A steel plate stands upright between the two lower yokes of a transformer core. Small supports on both sides of it keep the yokes from bowing inward when they are clamped, while cooling air rises past them.

- Gap between yoke and plate: 12.
- Heights from the yoke's lower edge: the plate ends at 73, and a wider support begins at 75 and continues the line upward.
- Nineteen stand on each side, along a yoke 935 long.
- Worst load: 10 kN, if one support takes the whole squeeze at a core end.
- The plate belongs to the frame; the yoke must stay insulated from it.
- 11,400 a year.

At 11,400 a year this should be a plain length of strip with no machining. It is sawn from G10 laminate, which insulates the yoke from the plate and holds its thickness under load. Sawing also avoids a charred edge that could track.

The block is 12 thick to fill the gap and 75 high, so it meets the support above and backs the yoke without a break.

The width is the free choice. At 15 mm the bearing area on the plate is 15 × 73 = 1,095 mm², and 10 kN gives 9.1 MPa, low for this laminate. Nineteen of them cover 285 of the yoke's 935 mm, which leaves about 70% of the gap open to air.

The model, in build123d:

```python
"""Yoke spacer. Stands between a lower yoke and the centre plate, under a spacer of the duct's full width."""

from build123d import *

ON_BASE = (Align.CENTER, Align.CENTER, Align.MIN)
CENTRE_Z0 = 65
CENTRE_H = 98
CENTRE_T = 6
LIMB_W = 115
CORE_DUCT = 30
WINDOW_Z0 = 205
CORE_Z0 = WINDOW_Z0 - LIMB_W
CORE_SPACER_W, CORE_SPACER_Z0 = 15, CENTRE_Z0 + CENTRE_H + 2
length = CORE_SPACER_W
width = (CORE_DUCT - CENTRE_T) / 2
height = CORE_SPACER_Z0 - CORE_Z0

with BuildPart() as piece:
    Box(length, width, height, align=ON_BASE)

result = piece.part
```
